The one-piece plastic lid of an outdoor robot must always come down to the same height, or its rim seal is crushed at one place and leaks at another. Near the front it needs a support on each side: 120 a year.

Take the tub's flange as datum, a flat plastic ledge 3 mm thick that is reached from below through a 9 mm hole. The support stands over that hole. The lid's rim belongs 10 mm above the ledge's top. Straight above it, the inside of the lid is about 50 mm up and slopes at about 37°. The lid is 3 mm ASA, and no fastener may show on its outside. It has to come off for service and find its own place again within a millimetre or so.

Someone leaning on the lid can put 500 N on one support. The inside is dry, up to 50 °C.

The post has to stay with the lid, show nothing outside and let go of the tub. So its top is bonded to the dome, and its foot is screwed from below.

It is 25 mm round bar in 6061-T6, sawn square at the foot and at about 37° at the top, to follow the dome. Its length on the axis is about 50 mm, with 0.3 left for adhesive. No mould is needed, but the saw cut alone doesn't set the lid's height: on this slope, a post bonded 1 mm out of place shifts the lid by tan 37° = 0.75 mm. So it is bonded in a jig that holds its foot in place, 10 mm under the lid's rim, until the adhesive has set. A post that keeps the rim off the jig is filed down first.

The slanted face gives 491 / cos 37° = 615 mm² of bond, so 500 N press on it with only 0.8 MPa. Over so small a spot the dome departs from flat by less than 0.3 mm, which the adhesive fills.

The foot has a blind M6 thread, 14 mm deep. An M6 screw in the 9 mm hole leaves 1.5 mm each way, so the lid settles on its seal before it is tightened. The screw's 10 mm head would overlap that hole's edge by only 0.5 mm all round, and 1.5 mm off centre it would miss the edge on one side. So it bears on a sealing washer, 19 mm wide and 2 thick, which also keeps water out. An M6 x 16 then reaches 16 - 2 - 3 = 11 mm into the thread.

CAD program (CadQuery, mm):

```python
"""Front lid post."""

import math
import cadquery as cq

LID_POST_D = 25  # the lid stands on these and is screwed to the tub from below
THREAD_D, PITCH = 6, 1
THREAD_LENGTH = 14

# The length of a lid post and the slope of the dome over it
length, slope = 49.9, 37.1

core = THREAD_D - PITCH
depth = THREAD_LENGTH + 3 * PITCH
rise = LID_POST_D * math.tan(math.radians(slope))

post = cq.Workplane("XY").circle(LID_POST_D / 2).extrude(length + LID_POST_D)

# Sloping top, higher towards +x
above = (
    cq.Workplane("XZ")
    .polyline([
        (-LID_POST_D, length - rise),
        (LID_POST_D, length + rise),
        (LID_POST_D, 2 * length),
        (-LID_POST_D, 2 * length),
    ])
    .close()
    .extrude(LID_POST_D, both=True)
)

# Blind tapped hole from below; it ends in the drill's point
hole = (
    cq.Workplane("XZ")
    .polyline([
        (0, 0),
        (THREAD_D / 2, 0),
        (THREAD_D / 2, THREAD_LENGTH),
        (core / 2, THREAD_LENGTH),
        (core / 2, depth),
        (0, depth + 0.3 * core),
    ])
    .close()
    .revolve(360, (0, 0, 0), (0, 1, 0))
)

result = post.cut(above).cut(hole)
```
